When a crawler's rubber track is tensioned, a sliding fork pushes the idler's axle forward. Design one leg of that fork; there are two per track, 240 a year.

The axle is 20 mm in diameter, and its centre is the datum. It reaches from wall to wall, and its ends taper over their last 2 mm. The idler is 76 mm wide and runs between beam walls 90 mm apart, so a leg has 7 mm at each side and must slide there through 60 mm. Behind, the legs meet a crosspiece 40 mm high and 89 mm wide, whose front face is 103 mm from the datum; their outsides are flush with its ends.

In reverse at full torque both runs of the track pull 4.3 kN, so the pair of legs takes 8.6 kN, always toward the rear. The idler, complete with axle, is fitted from the front after the fork is in. Expect grit and water.

The load only ever pushes the axle into the fork, so the leg needs no closed eye. It ends in an open mouth, 20.3 mm wide with a round bottom, and the idler simply slides in from the front. The two prongs reach 14 mm past the axle's centre, enough to keep it from riding up or down.

Each leg takes 4.3 kN. The leg stands 0.5 mm off the wall, so the axle's taper takes 1.5 mm of the 5 mm plate's seat. On the 3.5 mm left that is about 61 MPa, and 21 MPa in the 40 x 5 mm shank, both far below the 235 MPa at which S235 yields. The thickness comes from the gap: 5 mm in 7 mm leaves 2 mm in all for sliding and grit.

The shank is 40 mm high to match the crosspiece, and is cut square at 103 mm for its weld. Flat laser-cut S235 does all this without machining; it is painted after welding.

CAD program (build123d, mm):

```python
"""Fork leg."""

from build123d import *

CUT = Mode.SUBTRACT
BEARING = {6204: (20, 28.6, 47, 14), 6205: (25, 33.6, 52, 15)}  # bore, inner ring, outside, width
TRACK_BEAM_T = 5
FORK_H = 40
FORK_REACH = 115
FORK_T = 12

r = BEARING[6204][0] / 2
with BuildPart() as part:  # from the idler's axle
    with BuildSketch():
        with Locations((-r - 4, 0)):
            Rectangle(FORK_REACH - FORK_T + r + 4, FORK_H, align=(Align.MIN, Align.CENTER))
        with Locations((-FORK_H / 2, 0)):
            SlotCenterToCenter(FORK_H, 2 * r + 0.3, mode=CUT)
    extrude(amount=TRACK_BEAM_T / 2, both=True)

result = part.part
```
